- Needed: 1,500 a year, for a micro servo used in dry dust.
- Job: close the servo from below, round the lower half of the motor and the control board, and let the lead out.
- Datum: front corner at the output end, z up from the underside. The case above is 15.2 × 9.0 and meets this part at z 7.5.
- Motor: 6.0 diameter at (11.85, 5.65), lower end at z 0.95, on a soft pad; its terminals reach 3.7 toward the output end.
- Window: 1.6 wide, centred at y 6.45 in the end wall beside the motor, from z 0.55 up through the seam, where the case above continues it. The can stands behind it, and the pad closes its foot.
- Board: underside at z 7.0, in a lip that spans 0.43 to 8.57 in x and y, its corners cut off round the upper screws, and hangs 0.5 below the seam; parts hang under the board.
- Lead: three cores side by side in y, 1.15 apart, centred at (1.9, 4.5). Its rubber grommet has a 1.96 wide waist from z 0.35 to 0.9, and an outer flange 2.4 wide.
- Screws: M1 from above at (0.9, 0.9) and (0.9, 8.1), ending at z 5.4. M1 upward at (14.3, 0.9), head 1.6 × 0.6, which may not stand out.

This is a thin-walled tub that carries little load, so it is milled from 6061-T6 bar, the hollow side first, and anodised black.

The motor's room is 6.1 mm across. It stays clear of the can, because the case above already centres the motor; the wall there is 0.30 mm. A well goes down to z 0.45 for the pad and the terminals. Elsewhere the floor is 0.9 mm thick, which suits the grommet's waist.

The lead's slot is 1.8 mm wide and squeezes the waist by 0.16 mm. A 0.35 mm recess takes the outer flange flush.

Inner corners of 1.05 mm radius let a 2 mm cutter turn. The long walls are 0.85 mm thick, and 0.4 mm beside the lip. The shelf between lies at z 6.9, so a thick board cannot hold the seam open.

The upper screws get M1 threads 2.8 mm deep, of which 2.1 mm is used. The third head sits in a corner pocket 0.75 mm deep.

CAD program (CadQuery, mm):

```python
"""Bottom case."""

import math
import cadquery as cq

LENGTH = 15.2
WIDTH = 9.0
SEAM = 7.5
CORNER_R, SEAM_BREAK, FOOT_CHAMFER = 0.3, 0.1, 0.25
MOTOR_X, MOTOR_Y = 11.85, 5.65
SCREW_D = 1.0
SCREW_CLEAR = 1.1
SCREW_INSET = 0.9
TOP_SCREWS = [(SCREW_INSET, SCREW_INSET), (SCREW_INSET, WIDTH - SCREW_INSET)]
BOTTOM_SCREW = (LENGTH - SCREW_INSET, SCREW_INSET)
TOP_TAP_DEPTH = 2.8
NOTCH_X, NOTCH_Y, NOTCH_H, NOTCH_R = 13.3, 2.3, 0.75, 0.8
SLOT_Y, SLOT_W, SLOT_Z = 6.45, 1.6, 0.55
SLOT_DEPTH = 1.5

MOTOR_ROOM_D = 6.1
WALL, SHELF_WALL, ROOM_END, ROOM_R, FLOOR = 0.4, 0.85, 8.6, 1.05, 0.9
BOSS_R, WING_X = 0.85, 12.7  # metal left round the top screws; how far the bottom case is hollow in front of the motor
BOARD_Z = 7.0
SHELF_Z = BOARD_Z - 0.1  # the board is soldered in its rebate; a thick one does not hold the seam open
PAD_TAB = 4.0
PAD_TAB_R = 1.55
WELL_FLOOR = 0.45
CORE_D, LEAD_EXIT, EXIT_W = 1.15, (1.9, WIDTH / 2), 1.8
RECESS_W = 2.4
RECESS_H = 0.35


def level(z):
    return cq.Workplane("XY", origin=(0, 0, z))


def room_corners(sides):
    """The electronics' room, its corners cut off round the top screws, with long walls that are sides thick."""
    (front_x, front_y), (rear_x, rear_y) = TOP_SCREWS
    cut, y0, y1 = BOSS_R * math.sqrt(2), sides, WIDTH - sides
    low, high = front_x + front_y + cut, rear_y - rear_x - cut
    return [(ROOM_END, y1), (y1 - high, y1), (WALL, WALL + high), (WALL, low - WALL), (low - y0, y0), (ROOM_END, y0)]


def room():
    return level(SHELF_Z).polyline(room_corners(WALL)).close().extrude(SEAM - SHELF_Z).edges("|Z").fillet(ROOM_R)


def well():
    """Round the motor's foot and its terminals."""
    big_r, small_r, tab_x = MOTOR_ROOM_D / 2, PAD_TAB_R, MOTOR_X - PAD_TAB
    swing = math.acos((big_r - small_r) / PAD_TAB)
    c, s = math.cos(swing), math.sin(swing)
    return (
        level(WELL_FLOOR)
        .moveTo(MOTOR_X - big_r * c, MOTOR_Y - big_r * s)
        .threePointArc((MOTOR_X + big_r, MOTOR_Y), (MOTOR_X - big_r * c, MOTOR_Y + big_r * s))
        .lineTo(tab_x - small_r * c, MOTOR_Y + small_r * s)
        .threePointArc((tab_x - small_r, MOTOR_Y), (tab_x - small_r * c, MOTOR_Y - small_r * s))
        .close()
        .extrude(SEAM - WELL_FLOOR)
    )


def lower_room():
    """Under the board's shelves, open to the motor."""
    corners = room_corners(SHELF_WALL)
    return (
        level(FLOOR)
        .polyline([(MOTOR_X, corners[0][1]), *corners[1:5], (WING_X, SHELF_WALL), (WING_X, MOTOR_Y)])
        .close()
        .extrude(SEAM - FLOOR)
        .edges("|Z")
        .filter(lambda e: e.Center().x < MOTOR_X - 1 or e.Center().y < SHELF_WALL + 0.01)
        .fillet(ROOM_R)
    )


def window():
    start, end = LENGTH - SLOT_DEPTH, LENGTH + 1.5 * SLOT_W
    return level(SLOT_Z).center((start + end) / 2, SLOT_Y).slot2D(end - start, SLOT_W).extrude(SEAM - SLOT_Z)


def notch():
    return (
        cq.Workplane("XY", origin=(NOTCH_X, -1, 0))
        .box(LENGTH + 1 - NOTCH_X, NOTCH_Y + 1, NOTCH_H, centered=False)
        .edges("<X and >Y")
        .fillet(NOTCH_R)
    )


def lead_exit(width, height):
    return level(0).center(*LEAD_EXIT).slot2D(2 * CORE_D + width, width, 90).extrude(height)


def make_bottom_case():
    case = (
        cq.Workplane("XY")
        .box(LENGTH, WIDTH, SEAM, centered=False)
        .edges("|Z")
        .fillet(CORNER_R)
        .faces(">Z")
        .edges()
        .chamfer(SEAM_BREAK)
        .faces("<Z")
        .edges()
        .chamfer(FOOT_CHAMFER)
    )
    for pocket in (lower_room(), well(), room(), window(), lead_exit(EXIT_W, SEAM), notch(), lead_exit(RECESS_W, RECESS_H)):
        case = case.cut(pocket)
    return (
        case.faces(">Z")
        .workplane(origin=(0, 0, SEAM))
        .pushPoints([BOTTOM_SCREW])
        .hole(SCREW_CLEAR)
        .faces(">Z")
        .workplane(origin=(0, 0, SEAM))
        .pushPoints(TOP_SCREWS)
        .hole(SCREW_D, TOP_TAP_DEPTH)
    )


result = make_bottom_case()
```
